In the earth-side wall of a C20 plug's shroud sit eight sprung signal fingers. This part holds them. Datum: the shroud's mouth (y = 0) and its axis, z toward earth.

The recess's wall is at z = 10.5 and its floor at y = 20. A rigid liner, with its outside at z = 11.5 to 11.7, has a slot right through it: 18.6 mm wide at y = 3.3, widening by 0.5° a side to its open end at y = 21.5. There the slot also cuts the floor's edge down to z = 9.9. The shroud's outer face will be at z = 13, of soft plastic moulded on afterwards, which must not leak in.

Fingers are 1.2 x 0.3 mm, at 2.1 mm pitch, with roots at y = 20 to 21.5 and z = 10.5 to 10.8. They reach forward to y = 6.5. A plug-in nose lifts each crown, at y = 9, by 0.94 mm with 0.6 N; beyond about 1.4 mm it would be overstrained. V-0, 70 °C, 100,000 a year.

The fingers need firm roots, side guidance and a stop, all in a wall 2.5 mm thick. V-0 nylon (PA6) moulds such fine ribs and can be heat-staked.

Each finger sinks into a groove 1.4 mm wide, which leaves 0.1 mm on each side and ribs of 0.7 mm between. The groove's floor is 1.85 mm above the recess's wall. It stops the finger's tip when the crown has risen by about 1.4 mm, and leaves 0.65 mm of plastic outside.

The roots lie in seats that they fill, so melt cannot creep past. Lugs between the seats are melted over them into one bar, 0.6 mm thick, which clamps all eight against a moment of 7 N·mm each (0.63 N x 11 mm).

The block is 0.03 mm larger than the slot at its sides and front, and is pressed in from outside. A ledge, about 1.1 mm wide, then rests on the liner. Its top at z = 12.3 will lie under 0.7 mm of soft skin, which holds the block in.

The model, in FreeCAD:

```python
"""Signal block."""

import math
import FreeCAD as App
import Part
from FreeCAD import Vector

CORE_DRAFT = 0.5
ROOT_R = 0.3
RECESS_W, RECESS_H, RECESS_L = 29, 21, 20
SHROUD_H = 26
PLAY = 0.1
TIGHT = 0.03
PLATE_T = 1.5
LINER_T = 1
PLATE_END = RECESS_L + PLATE_T
SIGNALS, SIGNAL_PITCH, SIGNAL_W, ROW_W = 8, 2.1, 1.2, 18.6
SIGNAL_T = 0.3
BLOCK_Y = 3.3
FINGER_GROOVE_Y = 4.1
FINGER_GROOVE_W, FINGER_GROOVE_H, BAR_T, LEDGE, LEDGE_Z = SIGNAL_W + 2 * PLAY, 1.85, 0.6, 1.2, 12.3


def slope(degrees):
    return math.tan(math.radians(degrees))


def prism(points, direction):
    return Part.Face(Part.makePolygon(points + points[:1])).extrude(direction)


def cup_top(y):
    """The height of the rigid liner's outside under the shroud's skin."""
    return RECESS_H / 2 + LINER_T + (PLATE_END - y) * slope(CORE_DRAFT)


def block_seat(tight=0.0):
    """The signal block's way through the shroud's wall, which widens toward the back."""
    front = ROW_W / 2 + tight
    side = [(front, BLOCK_Y - tight), (front + (PLATE_END - BLOCK_Y) * slope(CORE_DRAFT), PLATE_END)]
    outline = side + [(-x, y) for x, y in side[::-1]]
    return prism(
        [Vector(x, y, RECESS_H / 2 - BAR_T) for x, y in outline],
        Vector(0, 0, (SHROUD_H - RECESS_H) / 2 + BAR_T),
    )


def block_outside():
    """Pressed into the liner. Its ledge lies on the liner and under the shroud's skin, which hold it both ways."""
    front = BLOCK_Y - LEDGE
    half = ROW_W / 2 + LEDGE
    profile = [(front, cup_top(front)), (RECESS_L, cup_top(RECESS_L)), (RECESS_L, LEDGE_Z), (front, LEDGE_Z)]
    ledge = prism([Vector(-half, y, z) for y, z in profile], Vector(2 * half, 0, 0))
    return block_seat(TIGHT).fuse(ledge).cut(recess())


def make_signal_block():
    """Lugs between the fingers' seats are heat-staked into one bar that clamps their roots."""
    cutters = []
    for i in range(SIGNALS):
        x = (i - (SIGNALS - 1) / 2) * SIGNAL_PITCH
        # a groove for each finger to sink into; its floor stops the tip
        groove = Part.makeBox(
            FINGER_GROOVE_W,
            RECESS_L - FINGER_GROOVE_Y,
            2 * FINGER_GROOVE_H,
            Vector(x - FINGER_GROOVE_W / 2, FINGER_GROOVE_Y, RECESS_H / 2 - FINGER_GROOVE_H),
        )
        long_edges = [e for e in groove.Edges if abs(e.tangentAt(e.FirstParameter).y) > 0.9]
        cutters.append(groove.makeFillet(ROOT_R, long_edges))
        # seats that their roots fill, and so shut to the melt
        cutters.append(
            Part.makeBox(SIGNAL_W, PLATE_T, SIGNAL_T, Vector(x - SIGNAL_W / 2, RECESS_L, RECESS_H / 2))
        )
    return block_outside().cut(cutters).removeSplitter()


def recess():
    """The drafted core of the IEC 60320 C20 recess, above its middle."""
    profile = [(0, 0), (RECESS_L, 0), (RECESS_L, RECESS_H / 2), (0, RECESS_H / 2 + RECESS_L * slope(CORE_DRAFT))]
    return prism([Vector(-RECESS_W / 2, y, z) for y, z in profile], Vector(RECESS_W, 0, 0))


result = make_signal_block()
Part.show(result)
```
